- Job: the housing in which one suspension beam of a field rover pivots. It spans a sheet-metal side box and holds two bronze bushes.
- Datum: the pivot axis, at the middle of the box.
- Two plates, each 4.76 mm thick, have their inner faces 46 mm to each side. Each has an 88.3 mm hole on the axis and six 9 mm holes on a 108 mm circle.
- Just inside the plates, the box's skins have 125 mm holes.
- Bushes: body 78 mm outside and 30 mm long, press fit; flange 88 mm across and 5 mm thick. The flanges face outward, and must bear on this part and not on the plates.
- Load, 286 mm outboard, 387 mm forward and 274 mm below: 2.1 kN up, 1.26 kN outward. Swings ±20°.
- Greased through an M6 nipple from the circumference. Abrasive dust, -10 to +35 °C.
- Six a year.

The load tilts the pivot with 945 N m and twists it with 488 N m, so the bushes must sit far apart and in line. I turn the barrel from 6061-T6 and bore it 78 mm right through, which lines up both seats. Its length of 102.8 mm puts the bush centres 72.8 mm apart, and the worst bush then takes about 15.6 kN.

The 124 mm body is 92 mm long and fills the space between the plates. At each end an 88 mm spigot stands out 5.4 mm. It centres the plate and ends 0.64 mm proud of it, so the bush flange bears on the barrel.

Six M8 threads in each face are 18 mm deep, over two diameters, since aluminium is soft. They leave 11 mm of metal to the bore. The nipple's hole enters at mid-length, between the bushes. Grease fills the 42.8 mm gap there and works outward, pushing dust out at both ends.

CAD program (CadQuery, mm):

```python
"""Pivot barrel. Spans the side box, and seats both bushes; grease goes in between them, and drives dust out at their ends"""

import cadquery as cq

THREAD = {3: 0.5, 4: 0.7, 5: 0.8, 6: 1, 8: 1.25, 10: 1.5, 12: 1.75}
BARREL_D, BARREL_SPIGOT, BARREL_HALF, BARREL_PCD = 124, 88, 51.4, 108
BUSH_OD = 78
NIPPLE_THREAD = 8
BOX_W = 92


def tapped(d, depth):
    """Cutter for a blind tapped hole that goes down from the origin, drilled three pitches deeper than the thread."""
    core, drilled = round(d - THREAD[d] + 0.01, 1) / 2, depth + 3 * THREAD[d]
    return (
        cq.Workplane("XZ")
        .polyline([(0, 1), (0, -drilled - 0.6 * core), (core, -drilled), (core, -depth), (d / 2, -depth), (d / 2, 1)])
        .close()
        .revolve(360, (0, 0, 0), (0, 1, 0))
        .val()
    )


half = BOX_W / 2
spigots = cq.Workplane("XY").cylinder(2 * BARREL_HALF, BARREL_SPIGOT / 2).edges("%CIRCLE").chamfer(0.5)
part = (
    cq.Workplane("XY")
    .cylinder(2 * half, BARREL_D / 2)
    .edges("%CIRCLE")
    .chamfer(0.5)
    .union(spigots)
    .cut(cq.Workplane("XY").cylinder(4 * BARREL_HALF, BUSH_OD / 2))
)
part = part.faces("<Z or >Z").edges(cq.selectors.RadiusNthSelector(0)).chamfer(1)

hole = tapped(8, 18)
for s in (1, -1):
    shoulder = cq.Workplane(cq.Plane((0, 0, s * half), (1, 0, 0), (0, 0, s)))
    part = part.cut(
        shoulder.polarArray(BARREL_PCD / 2, 0, 360, 6).eachpoint(lambda place: hole.moved(place), True)
    )

nipple = cq.Workplane("YZ", origin=(BARREL_D / 2, 0, 0))
part = part.cut(nipple.circle(6 / 2).extrude(NIPPLE_THREAD, both=True))  # M6
part = part.cut(cq.Workplane("YZ").circle((6 - THREAD[6]) / 2).extrude(BARREL_D))

result = part
```
